A pivot pin for the elbows of a walking toy. It is fixed in a plastic tie bar, and two plastic links turn on it. Levels count outward from the tie's outer face.

- Tie: 2.1 mm thick, hole 2.03 mm, with a recess 3.6 mm wide and 0.45 mm deep at its back. Nothing may stand out of the recess.
- First link's eye: from 0.05 to 3.9; second link's eye: from 3.95 to 7.85. Both have 2.68 mm bores and eyes 6 mm across.
- A fixed frame stands at 9.1.
- The links must turn freely however hard the pin is set, and must not come off.
- Design load: 17 N on the outer eye, when a leg is held.
- Indoor use, visible, no rust.
- 1,600,000 a year, fitted at a bench.

Free turning must not depend on the fitter's hand, so the pin has a shoulder. It is 2.6 mm in diameter and 7.9 mm long, seats on the tie and leaves the two eyes a total play of 0.15 mm.

Beyond the shoulder a 2 mm tail goes through the tie. Its end is hollow, 1.4 mm wide, so that a light press rolls it into a 3.1 mm rim inside the recess. A solid tail would need more force and could crack the plastic.

The moment at the shoulder is 17 N × 5.9 mm = 100 N mm. On the solid 2 mm section that is about 128 MPa, well within cold-headed steel.

A flat head, 5 × 0.6 mm, keeps the links on and stops 0.6 mm short of the frame. At 1.6 million a year the pin is headed from wire, with no cutting waste, and nickel plated against rust.

The model, in build123d:

```python
"""Elbow pin."""

from functools import cache
from build123d import *

BANK_X = {"inner": 13.4, "outer": 27.4}  # inner face of each bank; the layers below count from there
TIE_LAYER, HUB_LAYER, ROCKER_LAYER = (0, 2.1), (2.15, 6), (6.05, 9.95)
CRANK_EYE_LAYER, TOP_LAYER, BEAM_LAYER = (HUB_LAYER[0], 9.45), (5, 8.3), (8.35, 13.15)  # the long barrels keep the legs from rolling
PIN_D, PIN_HEAD_D, PIN_HEAD_H = 2.6, 5, 0.6  # shoulder rivets
TAIL_D = 2
TAIL_HOLLOW = (1.4, 0.6)
TAIL_RIM = (3.1, 0.3)
RIM_RECESS = (3.6, 0.45)  # diameter and depth
STACK_PLAY = 0.05
FRAME_X = (24.6, 27)


def outline(points):
    """A flat face through the points, facing +z."""
    area = sum(a[0] * b[1] - a[1] * b[0] for a, b in zip(points, [*points[1:], points[0]]))
    return Face(Wire.make_polygon(points if area > 0 else points[::-1]))


def turned(*profile):
    """A solid of revolution about z from (radius, z) points."""
    with BuildPart() as part:
        revolve(Plane.XZ * outline(profile), axis=Axis.Z)
    return part.part


OUTER_PIN_END = BANK_X["outer"] + CRANK_EYE_LAYER[1] + STACK_PLAY
PINS = {  # length to the shoulder, and through the piece that it is set in
    "elbow": (ROCKER_LAYER[1] + STACK_PLAY - TIE_LAYER[1], TIE_LAYER[1] - TIE_LAYER[0]),
    "beam": (BEAM_LAYER[1] + STACK_PLAY - TOP_LAYER[1], TOP_LAYER[1] - TOP_LAYER[0]),
    "end": (0, OUTER_PIN_END - FRAME_X[0]),
}


def pin_profile(kind, tube=0):
    """A semi-tubular rivet as set, or with so much tube in place of its rim. The head bears at z = 0."""
    shoulder, seat = PINS[kind]
    r, tail, head, end = PIN_D / 2 if shoulder else TAIL_D / 2, TAIL_D / 2, PIN_HEAD_D / 2, RIM_RECESS[1] - shoulder - seat
    (inside, deep), (rim_r, rim_h) = (TAIL_HOLLOW[0] / 2, TAIL_HOLLOW[1]), (TAIL_RIM[0] / 2, TAIL_RIM[1])
    rolled = [(inside, end), (tail, end - rim_h), (rim_r - rim_h / 2, end - rim_h), (rim_r, end - rim_h / 2), (rim_r, end), (tail, end)]
    step = [(tail, -shoulder), (r, -shoulder)] if shoulder else []
    return [(0, end + deep + 0.3), (inside, end + deep), *([(inside, end - tube), (tail, end - tube)] if tube else rolled), *step, (r, -0.15), (r + 0.15, 0),
            (head - 0.1, 0), (head, 0.15), (head, PIN_HEAD_H - 0.2), (head - 0.2, PIN_HEAD_H), (0, PIN_HEAD_H)]


@cache
def make_elbow_pin():
    return turned(*pin_profile("elbow"))


result = make_elbow_pin()
```
